Through this part a robot joint turns its link with up to 20 N m; sizes are in mm and heights run inward from the link's seat. The link brings six M3 screws (30°, 90° and on) and three 3 mm dowels (60°, 180°, 300°) on a 24 circle, and an 8 spigot 1.2 long; a 30x37x4 ball bearing, fitted from the inner end, lies from 1.2 to 5.2, and a 3x7x3 one for the sun gear's tip from 3.7 to 6.7. Three planets 15.2 across turn from 7.1 to 14.1, between 0.3 shims, on 4 mm pins at radius 10.8 (0°, 120°, 240°) that bear 617 N each, inside a ring gear of 34.8 bore, and a plate at 14.5 holds the pins' far ends and takes M2.5 screws at radius 10.5 (60°, 180°, 300°); 1,500 a year.

Three posts between the planets tie the flange to the far plate, so each pin is held at both ends. They are what remains when three 16 mm pockets are milled for the planets, about 0.4 mm clear of the teeth. Their outside is 29.4 mm, which lets the 30 mm bearing slide over them to its journal. A 32 mm flange stops the bearing by its inner ring alone.

The pin holes are 3.98 mm for a press fit and 5.6 mm deep. Past the chamfers, half a pin's load gives 309 / (4 × 5.1) = 15 MPa. Each ends in a 3.5 mm hole whose step stops the pin. All are reamed in one set-up, so the planets share the load.

The M3 holes are blind and 5.8 mm deep, which leaves 0.9 mm before the planets' floor. Their bottoms are milled flat: a drill's 118° point would go 0.75 mm further and leave only 0.15 mm. 7075-T6 gives short threads strength at low mass. The journal and the small bearing's seat are turned in one chucking.

The part in build123d (millimetres):

```python
"""Output carrier."""

import math
from build123d import *

BLIND_THREAD_L, BLIND_HOLE_L = 5, 5.8  # the flange's M3 holes end short of the planets
WALL = 1.2
LEAD_IN = 0.3
PIN_PRESS = 0.02
PIN_STEP = 0.5  # a pin stops where its reamed hole ends in a pilot hole this much smaller
NIP = 0.01  # the small bearing's seat is this much smaller than its outer ring
OUTPUT_BEARING = (30, 37, 4)
PILOT_BEARING = (3, 7, 3)
RACE = 0.28  # a ring's share of the bearing's section
WAVE_H = 0.6
BEARING_SHIM = (33.4, 39.7, 0.8)  # clamped under the ring gear; a wave washer, WAVE_H high, lies between it and the 30 mm bearing
SUN_TEETH = 12
PLANET_TEETH = 24
PLANETS = 3
IN_MODULE, OUT_MODULE = 0.4, 0.6
IN_ORBIT, OUT_ORBIT = (m * (SUN_TEETH + PLANET_TEETH) / 2 for m in (IN_MODULE, OUT_MODULE))
NEEDLE_CAGE = (4, 7, 7)
OUT_PIN = (NEEDLE_CAGE[0], 15.8)
OUT_RING_W = 7.9
Z_FRONT_BEARING = WALL
Z_OUT_WAVE = Z_FRONT_BEARING + OUTPUT_BEARING[2]
Z_SHIM = Z_OUT_WAVE + WAVE_H
Z_OUT_RING = Z_SHIM + BEARING_SHIM[2]
Z_CARRIER_FLOOR = 6.7
Z_REAR_BEARING = Z_OUT_RING + OUT_RING_W
Z_OUT_PIN = 1.1
FLANGE_PCD, FLANGE_HOLES, FLANGE_DOWEL, FLANGE_PILOT = 24, 6, (3, 3.5), (8, 1.3)
FLANGE_DOWEL_DRILL = (2.85, 4.1)
POST_D, POST_BORE, PLANET_ROOM_D = 29.4, 14, 16
POST_SCREW_R, POST_THREAD_L, POST_HOLE_L = 10.5, 6.2, 7.3
LOW = (Align.CENTER, Align.CENTER, Align.MIN)


def polar(radius, degrees):
    return radius * math.cos(math.radians(degrees)), radius * math.sin(math.radians(degrees))


def inner_shoulder(bearing):
    """The largest shoulder that touches only a bearing's inner ring."""
    return round(bearing[0] + RACE * (bearing[1] - bearing[0]), 1)


def outer_shoulder(bearing):
    """The smallest opening that touches only a bearing's outer ring."""
    return round(bearing[1] - RACE * (bearing[1] - bearing[0]), 1)


OUTPUT_CARRIER = [
    (0, FLANGE_PILOT[1]), (FLANGE_PILOT[0], FLANGE_PILOT[1]), (FLANGE_PILOT[0], 0, LEAD_IN), (inner_shoulder(OUTPUT_BEARING), 0, LEAD_IN),
    (inner_shoulder(OUTPUT_BEARING), Z_FRONT_BEARING), (OUTPUT_BEARING[0], Z_FRONT_BEARING), (OUTPUT_BEARING[0], Z_OUT_WAVE), (POST_D, Z_SHIM),
    (POST_D, Z_REAR_BEARING), (POST_BORE, Z_REAR_BEARING), (POST_BORE, Z_CARRIER_FLOOR),
    (PILOT_BEARING[1] - NIP, Z_CARRIER_FLOOR, LEAD_IN), (PILOT_BEARING[1] - NIP, Z_CARRIER_FLOOR - PILOT_BEARING[2]),
    (outer_shoulder(PILOT_BEARING), Z_CARRIER_FLOOR - PILOT_BEARING[2]), (outer_shoulder(PILOT_BEARING), FLANGE_PILOT[1] + WALL), (0, FLANGE_PILOT[1] + WALL)]


def corners(contour):
    """A contour's (radius, z) points, with its chamfers cut."""
    points = [Vector(d / 2, z) for d, z, *_ in contour]
    out = []
    for k, (here, corner) in enumerate(zip(points, contour)):
        chamfered = len(corner) > 2 and corner[2]
        out += [here + (other - here).normalized() * corner[2] for other in (points[k - 1], points[(k + 1) % len(points)])] if chamfered else [here]
    return [(p.X, p.Y) for p in out]


def half_section(contour):
    with BuildSketch(Plane.XZ) as section:
        with BuildLine():
            Polyline(corners(contour), close=True)
        make_face()
    return section.sketch


PLANET_ANGLES = [k * 360 / PLANETS for k in range(PLANETS)]
POST_ANGLES = [a + 180 / PLANETS for a in PLANET_ANGLES]
FLANGE_THREADS = [polar(FLANGE_PCD / 2, (k + 0.5) * 360 / FLANGE_HOLES) for k in range(FLANGE_HOLES)]
FLANGE_DOWELS = [polar(FLANGE_PCD / 2, a) for a in POST_ANGLES]
POST_SCREWS = [polar(POST_SCREW_R, a) for a in POST_ANGLES]
IN_PINS, OUT_PINS = ([polar(orbit, a) for a in PLANET_ANGLES] for orbit in (IN_ORBIT, OUT_ORBIT))


def at(z, places):
    return [(x, y, z) for x, y in places]


def from_front(z, places):
    """Places for holes that go inward from the link's seat."""
    return [Location(place, (180, 0, 0)) for place in at(z, places)]


with BuildPart() as carrier:
    revolve(half_section(OUTPUT_CARRIER), Axis.Z)
    with Locations(at(Z_CARRIER_FLOOR, OUT_PINS)):
        Cylinder(PLANET_ROOM_D / 2, Z_REAR_BEARING, align=LOW, mode=Mode.SUBTRACT)  # leaves three posts
        CounterSinkHole((OUT_PIN[0] - PIN_PRESS) / 2, OUT_PIN[0] / 2 + LEAD_IN, Z_CARRIER_FLOOR - Z_OUT_PIN, 90)
        Hole((OUT_PIN[0] - PIN_STEP) / 2)
    with Locations(from_front(0, FLANGE_THREADS)):
        Hole(3 / 2, BLIND_THREAD_L)  # M3
        Hole(2.5 / 2, BLIND_HOLE_L)
    with Locations(from_front(0, FLANGE_DOWELS)):
        CounterSinkHole(FLANGE_DOWEL[0] / 2, FLANGE_DOWEL[0] / 2 + LEAD_IN, FLANGE_DOWEL[1], 90)
        Hole(FLANGE_DOWEL_DRILL[0] / 2, FLANGE_DOWEL_DRILL[1])
    with Locations(at(Z_REAR_BEARING, POST_SCREWS)):
        Hole(2.5 / 2, POST_THREAD_L)  # M2.5
        Hole(2.05 / 2, POST_HOLE_L)

result = carrier.part
```
